- Lower plate of a welded elbow bracket; with a deck above, it holds an upright bearing housing.
- Datum: the housing's axis and lower face. The housing is 127 across and passes through.
- Two upright cheeks have inner faces 150 apart, centred on the axis. A front plate stands on this piece, with its outer face 95 ahead of the axis.
- The plate's underside lies 8 above the datum face; the deck's middle is 128 above it.
- The forearm tips the housing with 3.1 kN m, in any direction over 300°.
- It also closes the bracket from below. 60 a year.

The deck and this plate hold the housing as a couple about 116 apart, so the plate carries 3.1/0.116 = 27 kN in its own plane. Over the housing's width that is 27,000/(127×6.35) = 33 MPa, which S235 takes with ease.

It is laser-cut from 6.35 mm plate as a rectangle of 190 by 150. The 150 fills the space between the cheeks, so both long edges can be welded and the force goes straight into them. The front edge ends flush with the front plate, and the rear edge is the same distance behind, which keeps the piece symmetrical. The 127.4 hole lets the housing slide through before it is welded round.

The part in CadQuery (millimetres):

```python
"""Elbow floor. The housing's axis is the z axis; z = 0 is the plate's underside, 8 above the housing's lower face."""

import cadquery as cq

T6 = 6.35
SLIP = 0.4  # on diameter, where a round passes through a cut hole
ELBOW_D = 127
CHEEK_GAP = 150
ELBOW_OUT = 190
NOSE = 285
LOW_DECK_T = T6

result = (
    cq.Workplane("XY")
    .box(2 * (NOSE - ELBOW_OUT), CHEEK_GAP, LOW_DECK_T, centered=(True, True, False))
    .edges("|Z")
    .fillet(2)
    .faces(">Z")
    .workplane(origin=(0, 0, 0))
    .hole(ELBOW_D + SLIP)
)
```
